This tray carries a motor's optical encoder. Datum: z = 0 on the rear bracket, +z rearwards; x right, y up from behind; mm.

- Bracket: pilot 20 × 1.5. On radius 27: M3 screws at 30°, 150°, 270°; 3 mm hole at 330°. O-ring 68 × 1.5.
- Disc: 36 across, turning at z 7–8; keep stray light off.
- LED: 4.7 across, radius 15.5, 0°; leads rise at radius 23.4.
- Board: underside z 10.2; M2 screws on radius 22.3 at 60°, 180°, 300°; 2.1 mm guide holes on radius 21.3 at 30°, 210°.
- Cover: cross, 80 over flats, arms 52.4; gasket z 7.8–9; M3 screws at (21, 35) and quarter turns. A wall of its own comes down to z 9 on the encoder's side of the tray's, and parts the leads from the encoder higher up.
- Three 200 V leads enter at radius 27, 118° (11 mm hole). The earth lead starts from a lug, 4 high, under an M3 screw in the bracket at radius 27, 90°. All four are walled off. Their plug, 10 across with two lower 45° flats, lies along y at x −13.5, z 17, its head resting at y 34.5.
- 115 °C; 30,000 yearly.

The tray sits on hot metal, must hold the optics steady and has to insulate 200 V leads. Glass-filled PPS does all three, and moulding forms the many posts and walls in one shot.

A 20.1 mm bore centres the tray and a peg clocks it. The floor is 2.4 mm thick.

A ring wall, 39 mm inside, shades the disc with 1.5 mm of room round most of its rim. Three posts hold threaded inserts for the board. Two moulded pins, 2 mm across, enter its guide holes first and set the read head over the tracks. The far pin is narrowed to 1.5 mm along the line between them, so an error in spacing can't jam the board.

A wall rises to z = 15 between the power leads and the encoder. A fork with a vee takes the plug's two flats, so the plug lies low only when it is turned the right way. Pads beside the cover's screws stop the gasket's squeeze at 1.2 mm.

The part in CadQuery (millimetres):

```python
"""Encoder base. A tray that keeps the motor's heat from the optics, carries the LED and the board, and walls the power leads off."""

import math
import cadquery as cq

SQUARE = 80
ARM_R = 1.5
WAIST_FILLET = 2.5
FLANGE_L = 14
FRAME_L = 65
BRACKET_L = 10
BASE_L = 7.8
GASKET_GAP = 1.2
BRACKET_Z = FLANGE_L + FRAME_L
BASE_Z = BRACKET_Z + BRACKET_L
COVER_Z = BASE_Z + BASE_L + GASKET_GAP
CORE_DRAFT = 3
MOULD_DRAFT = 1
LEAD_IN = 0.5
M3_CLEAR = 3.4
COVER_SCREW_AT = (21, 35)
BASE_PILOT_D = 20
INNER_CIRCLE_R, BASE_SCREW_ANGLES, EARTH_ANGLE, BUSH_ANGLE, PEG_ANGLE = 27, (30, 150, 270), 90, 118, 330
PEG_D, PEG_L = 3, 2.5  # a peg on the encoder base clocks it
BUSH_HOLE_D = 11
BOARD_T = 1.6
DISC_T = 1
DISC_Z = 96
TRACK_R = 15.5
LED_D = 4.7
GRATING = (4, 6, 0.5)
ARRAY = (5, 7, 1.2)
OPTICAL_GAP = 0.5
BOARD_Z = DISC_Z + DISC_T + OPTICAL_GAP + GRATING[2] + ARRAY[2]
POST_R = 22.3
POST_ANGLES = (60, 180, 300)
POST_D = 6
BASE_PILOT_PLAY = 0.1
GUIDE_PIN_R, GUIDE_PIN_ANGLES, GUIDE_HOLE_D, GUIDE_PIN_PLAY, GUIDE_PIN_H, GUIDE_POST_D = 21.3, (30, 210), 2.1, 0.1, 3, 4  # two pins set the read head over the tracks
LED_PAD_R = 23.4
LED_LEAD_PITCH = 2.54
LED_LEAD_D = 0.6
LED_NOTCH_W, LED_RIB_L, LED_RIB_H = 4, 3, 6
INSERT_D = 3
INSERT_HOLE_L = 3.9
WALL, FLOOR_T = 2.2, 2.4
BASE_SQUARE = 79.2
BASE_ARM = 51
BASE_WAIST = 39.3
SHIELD_ID, SHIELD_T, TUBE_D, EARTH_WINDOW_D = 39, 1.6, 9.8, 8.4
PAD_R = 2.9  # pads round the cover's screws limit the gasket's squeeze
BASE_SEAL, BASE_GROOVE_W, BASE_GROOVE_DEPTH, GASKET_W = (68, 1.5), 2.1, 1.15, 3.1
DUCT_ANGLES, DUCT_R, DUCT_WALL, DUCT_PLAY, DUCT_LAP, DUCT_DRAFT = (80, 137), 21.1, 1.8, 0.1, 6, 0.6
DUCT_ROOM = 2 * DUCT_WALL + DUCT_PLAY + 0.5  # above z = 8.6 the board and the light shield keep this far off; below, the shield joins the duct's wall
POWER_AT = (-13.5, 8)  # x, and z on the cover
LEAD_PLUG_D = 10
LEAD_PLUG_FLAT = 4.1
LEAD_PLUG_Y = 34.5
FORK_T = 2.5
FORK_PRONG = 1.6
FORK_H = 17
FORK_PLAY = 0.25


def tan(degrees):
    return math.tan(math.radians(degrees))


def polar(r, degrees):
    return r * math.cos(math.radians(degrees)), r * math.sin(math.radians(degrees))


def turned(point, degrees):
    return polar(math.hypot(*point), math.degrees(math.atan2(point[1], point[0])) + degrees)


def shifted(point, by):
    return point[0] + by[0], point[1] + by[1]


def pinwheel(point):
    return [turned(point, 90 * k) for k in range(4)]


COVER_HOLES = pinwheel(COVER_SCREW_AT)
BASE_HOLES = [polar(INNER_CIRCLE_R, a) for a in BASE_SCREW_ANGLES]
POSTS = [polar(POST_R, a) for a in POST_ANGLES]
BUSH_AT = polar(INNER_CIRCLE_R, BUSH_ANGLE)
PEG_AT, GUIDE_PINS = polar(INNER_CIRCLE_R, PEG_ANGLE), [polar(GUIDE_PIN_R, a) for a in GUIDE_PIN_ANGLES]
LEAD_PLUG_SEAT = cq.Plane((POWER_AT[0], LEAD_PLUG_Y, COVER_Z + POWER_AT[1] - BASE_Z), (1, 0, 0), (0, 1, 0))


def level(z):
    return cq.Plane((0, 0, z), (1, 0, 0), (0, 0, 1))


def outline(points, plane="XY"):
    """A polygon; a third number rounds that corner."""
    corners = []
    for i, (x, y, *radius) in enumerate(points):
        ways = [math.atan2(p[1] - y, p[0] - x) for p in (points[i - 1], points[(i + 1) % len(points)])]
        back = radius[0] / abs(math.tan((ways[0] - ways[1]) / 2)) if radius else 0
        corners.append([(x + back * math.cos(way), y + back * math.sin(way)) for way in ways])
    flat = cq.Workplane(plane).moveTo(*corners[0][1])
    for point, (start, end) in zip(points[1:] + points[:1], corners[1:] + corners[:1]):
        flat = flat.lineTo(*start)
        if len(point) == 3:
            flat = flat.tangentArcPoint(end, relative=False)
    return flat.close()


def rounded_box(size, radius, at, plane):
    x, y = size[0] / 2, size[1] / 2
    return outline([(*shifted(at, p), radius) for p in ((-x, -y), (x, -y), (x, y), (-x, y))], plane)


def drafted(section, z, depth, angle):
    """A solid between two levels; section(inset, plane) draws it, and the draft sets the far end's inset."""
    near = section(0, level(z)).val()
    far = section(abs(depth) * tan(angle), level(z + depth)).val()
    return cq.Workplane(obj=cq.Solid.makeLoft([near, far], True))


def revolve_tool(points):
    """Points (r, z) to revolve about the axis."""
    return outline(points, "XZ").revolve(360, (0, 0, 0), (0, 1, 0))


def cone(d, z, depth, draft, at):
    """Drafted bosses or core pins that are d across at z, and narrow over depth."""
    pin = revolve_tool([(0, z), (d / 2, z), (d / 2 - abs(depth) * tan(draft), z + depth), (0, z + depth)]).val()
    return cq.Workplane().pushPoints(at).eachpoint(lambda place: pin.moved(place))


def cross(inset, plane):
    """The body's section: four arms on a round waist."""
    square, arm, waist = BASE_SQUARE / 2 - inset, BASE_ARM / 2 - inset, BASE_WAIST - inset
    corner, blend = ARM_R - inset, WAIST_FILLET + inset
    x = math.sqrt((waist + blend) ** 2 - (arm + blend) ** 2)
    joint = polar(waist, math.degrees(math.atan2(arm + blend, x)))
    section = cq.Workplane(plane).moveTo(square, corner - arm)
    for angle in (0, 90, 180, 270):
        section = (
            section.lineTo(*turned((square, arm - corner), angle))
            .tangentArcPoint(turned((square - corner, arm), angle), relative=False)
            .lineTo(*turned((x, arm), angle))
            .tangentArcPoint(turned(joint, angle), relative=False)
            .tangentArcPoint(turned(joint[::-1], angle), relative=False)
            .tangentArcPoint(turned((arm, x), angle), relative=False)
            .lineTo(*turned((arm, square - corner), angle))
            .tangentArcPoint(turned((arm - corner, square), angle), relative=False)
        )
    return section.close()


def inner_room(inset, plane):
    """The body's section less a wall and the four tubes of the cover's screws."""
    wall, tube_r = WALL + 0.2 + inset, TUBE_D / 2 + inset
    flat, side, slant = BASE_SQUARE / 2 - wall, BASE_ARM / 2 - wall, (BASE_WAIST - wall) * math.sqrt(2)
    x, y = (v - tube_r for v in COVER_SCREW_AT)
    corner = 1 - inset
    quarter = [(flat, side, corner), (slant - side, side, WAIST_FILLET + inset), (slant - y, y, corner), (x, y, tube_r - 0.8), (x, flat, corner)]
    return outline([(*turned(p[:2], 90 * k), p[2]) for k in range(4) for p in quarter], plane)


def gasket_room():
    """All but the four corners that the cover's screws clamp."""
    r = PAD_R + GASKET_GAP * tan(CORE_DRAFT)
    x, y = (v - r for v in COVER_SCREW_AT)
    pad = outline([(x, y, r), (x + 20, y), (x + 20, y + 20), (x, y + 20)], level(BASE_L)).extrude(GASKET_GAP, taper=CORE_DRAFT)
    room = cq.Workplane(level(BASE_L)).rect(2 * SQUARE, 2 * SQUARE).extrude(GASKET_GAP)
    for angle in (0, 90, 180, 270):
        room = room.cut(pad.rotate((0, 0, 0), (0, 0, 1), angle))
    return room


def earth_window(inset, plane):
    """Lets the earth lug through the base's floor, beside the lead plug."""
    inner, outer = INNER_CIRCLE_R - EARTH_WINDOW_D / 2 + inset, INNER_CIRCLE_R + EARTH_WINDOW_D / 2 - inset
    return (
        cq.Workplane(plane)
        .moveTo(*polar(outer, EARTH_ANGLE))
        .threePointArc(polar(outer, (EARTH_ANGLE + BUSH_ANGLE) / 2), polar(outer, BUSH_ANGLE))
        .tangentArcPoint(polar(inner, BUSH_ANGLE), relative=False)
        .tangentArcPoint(polar(inner, EARTH_ANGLE), relative=False)
        .tangentArcPoint(polar(outer, EARTH_ANGLE), relative=False)
        .close()
    )


def duct(out, plane):
    """The power leads' room, a sector outside the light shield; out grows it toward the encoder."""
    corner_r = DUCT_R + 1.5
    lean = math.degrees(math.asin(1.5 / corner_r))
    first, last = DUCT_ANGLES
    start = shifted(polar(corner_r, first + lean), polar(1.5 + out, first - 90))
    end = shifted(polar(corner_r, last - lean), polar(1.5 + out, last + 90))
    return (
        cq.Workplane(plane)
        .moveTo(*shifted(start, polar(SQUARE, first)))
        .lineTo(*start)
        .tangentArcPoint(polar(DUCT_R - out, first + lean), relative=False)
        .tangentArcPoint(polar(DUCT_R - out, last - lean), relative=False)
        .tangentArcPoint(end, relative=False)
        .lineTo(*shifted(end, polar(SQUARE, last)))
        .close()
    )


def duct_reach(inset, height):
    """How far out the duct's wall runs, up to a height."""
    flat, slant = BASE_SQUARE / 2 - inset, (BASE_WAIST - inset) * math.sqrt(2)
    return outline([(DUCT_R, 0), (DUCT_R, flat), (flat - slant, flat), (-slant, 0)], level(FLOOR_T)).extrude(height - FLOOR_T, taper=DUCT_DRAFT)


def duct_wall():
    height = BASE_L + GASKET_GAP + DUCT_LAP
    outside = drafted(lambda inset, plane: duct(DUCT_WALL - inset, plane), FLOOR_T, height - FLOOR_T, DUCT_DRAFT)
    inside = drafted(duct, FLOOR_T, height - FLOOR_T, DUCT_DRAFT)
    return outside.cut(inside).intersect(duct_reach(WALL / 2, BASE_L).union(duct_reach(GASKET_W + 0.3, height)))


def fork_notch():
    """A vee for the lead plug's two flats, between prongs that flare out."""
    side, point, top = LEAD_PLUG_D / 2 + FORK_PLAY, (LEAD_PLUG_FLAT + FORK_PLAY) * math.sqrt(2), COVER_Z + POWER_AT[1] - BASE_Z - FLOOR_T - FORK_H
    flank = [(side, point - side), (side + 0.05, top + LEAD_IN), (side + LEAD_IN, top), (side + LEAD_IN, top - 1)]
    return outline([(0, point, 1), *flank, *[(-x, y) for x, y in reversed(flank)]], LEAD_PLUG_SEAT)


top, seal_r = BOARD_Z - BASE_Z, BASE_SEAL[0] / 2
base = drafted(cross, 0, BASE_L + GASKET_GAP, MOULD_DRAFT)
base = base.cut(gasket_room())
base = base.cut(drafted(inner_room, BASE_L, FLOOR_T - BASE_L, MOULD_DRAFT).faces("<Z").edges().fillet(0.6))

# Light shield round the disc, with the board's posts and a notch for the LED's leads
inner, outer = SHIELD_ID / 2, SHIELD_ID / 2 + SHIELD_T
base = base.union(revolve_tool([(inner - 1, FLOOR_T - 1), (outer + 1, FLOOR_T - 1), (outer + 1, FLOOR_T), (outer, FLOOR_T, 0.6), (outer - 0.15, top), (inner + 0.15, top), (inner, FLOOR_T, 0.6), (inner - 1, FLOOR_T)]))
base = base.union(cone(POST_D + 0.3, FLOOR_T, top - FLOOR_T, MOULD_DRAFT, POSTS))
base = base.cut(cone(INSERT_D, top, -INSERT_HOLE_L - 2, 0, POSTS))
base = base.union(cone(LED_D + 2.6, FLOOR_T, 2, MOULD_DRAFT, [(TRACK_R, 0)]))
base = base.cut(cone(LED_D + 0.1, FLOOR_T + 2, -2, 0, [(TRACK_R, 0)]))
notch = cq.Workplane(level(top)).center(SHIELD_ID / 2, 0).rect(2 * (SHIELD_ID / 2 - TRACK_R), LED_NOTCH_W)
base = base.cut(notch.extrude(FLOOR_T - top, taper=MOULD_DRAFT))

# A rib stands the LED's leads under their holes; the board's two guide pins enter first, and the far one is narrowed
rib = rounded_box((LED_RIB_L, LED_LEAD_PITCH - LED_LEAD_D), 0.4, (LED_PAD_R + LED_RIB_L / 4, 0), level(FLOOR_T))
base = base.union(rib.extrude(LED_RIB_H, taper=DUCT_DRAFT))
base = base.union(cone(GUIDE_POST_D, FLOOR_T, top - FLOOR_T, MOULD_DRAFT, GUIDE_PINS))
pin_r = (GUIDE_HOLE_D - GUIDE_PIN_PLAY) / 2
pin = revolve_tool([(0, 0), (pin_r, 0), (pin_r, BOARD_T), (pin_r - 0.4, GUIDE_PIN_H), (0, GUIDE_PIN_H)])
narrowed = pin.intersect(cq.Workplane().box(2 * pin_r - 0.5, 3 * pin_r, GUIDE_PIN_H, centered=(True, True, False)))
for place, angle, guide_pin in zip(GUIDE_PINS, GUIDE_PIN_ANGLES, (pin, narrowed)):
    base = base.union(guide_pin.rotate((0, 0, 0), (0, 0, 1), angle).translate((*place, top)))

# The duct's wall takes the shield's place; above the gasket it stands free inside the cover
for out, floor in ((DUCT_ROOM, BASE_L + GASKET_GAP - 0.4), (DUCT_WALL / 2, FLOOR_T)):
    gap = drafted(lambda inset, plane: duct(out - inset, plane), top, floor - top, MOULD_DRAFT)
    base = base.cut(gap.intersect(cq.Workplane().circle(outer + 2).extrude(SQUARE)))
base = base.union(duct_wall())

# Fork for the lead plug, and the peg that clocks the base
fork = (LEAD_PLUG_D + 2 * (FORK_PLAY + FORK_PRONG), FORK_T)
base = base.union(rounded_box(fork, 0.5, (POWER_AT[0], LEAD_PLUG_Y - FORK_T / 2), level(FLOOR_T)).extrude(FORK_H, taper=DUCT_DRAFT))
base = base.cut(fork_notch().extrude(FORK_T + 0.1, both=True))
base = base.union(cone(PEG_D - BASE_PILOT_PLAY, 0, -PEG_L, CORE_DRAFT, [PEG_AT]))

# Seal groove, pilot bore, window and screw holes
base = base.cut(revolve_tool([(seal_r - 0.1, 0), (seal_r - 0.1 + BASE_GROOVE_W, 0), (seal_r - 0.15 + BASE_GROOVE_W, BASE_GROOVE_DEPTH), (seal_r - 0.05, BASE_GROOVE_DEPTH)]))
bore = (BASE_PILOT_D + BASE_PILOT_PLAY) / 2
base = base.cut(revolve_tool([(0, 0), (bore + LEAD_IN, 0), (bore, LEAD_IN), (bore - 0.03, FLOOR_T), (0, FLOOR_T)]))
base = base.cut(drafted(earth_window, 0, FLOOR_T, MOULD_DRAFT))
base = base.cut(cone(BUSH_HOLE_D, 0, FLOOR_T, MOULD_DRAFT, [BUSH_AT]))
base = base.cut(cone(M3_CLEAR + 0.1, 0, FLOOR_T, MOULD_DRAFT, BASE_HOLES))
base = base.cut(cone(M3_CLEAR + 0.2, 0, BASE_L + GASKET_GAP, 0.7, COVER_HOLES))

result = base
```
